- Passes heat from a motor drive's circuit board into an aluminium cover.
- Above it: the board's underside, uneven with solder. Below: a polyester film lying on the cover. When the board is screwed down they are 0.8 mm apart.
- It lies in a recess of 10.6 × 14.6 mm with 3.3 mm corners. Along one 14.6 mm side the wall rises only 0.3 mm above the film and leaves 0.5 mm free under the board.
- Only three M2 screws hold the board, so the pad must not bend it.
- The drive carries up to 10 A for seconds.
- Needed: 500 a year.

Solder joints make the board's underside uneven, so the filler must be soft: silicone sheet filled with ceramic to conduct heat. The outline is cut by laser, with no tool to pay for.

The sheet is 1 mm thick and is squeezed to 0.8 mm. A fifth is enough to close the small gaps without a large force on the three screws.

At 10 × 14 mm with 3 mm corners the pad nearly fills its recess, for the largest contact: 132 mm². It has 0.3 mm of play all round and drops in by hand. Silicone hardly compresses, and the closed recess holds only 116 mm³ of the pad's 132. The remaining 16 mm³ spreads over the low wall, where there is room under the board.

The part in build123d (millimetres):

```python
"""Thermal pad."""

from build123d import *

PAD_L = 10
PAD_W = 14
PAD_R = 3
PAD_T = 1


def pad(outline, z0, z1, mode=Mode.ADD):
    extrude(outline.moved(Pos(0, 0, z0)), amount=z1 - z0, dir=(0, 0, 1), mode=mode)


def pad_outline():
    with BuildSketch() as outline:
        RectangleRounded(PAD_L, PAD_W, PAD_R)
    return outline.sketch


with BuildPart() as sheet:
    pad(pad_outline(), 0, PAD_T)

result = sheet.part
```
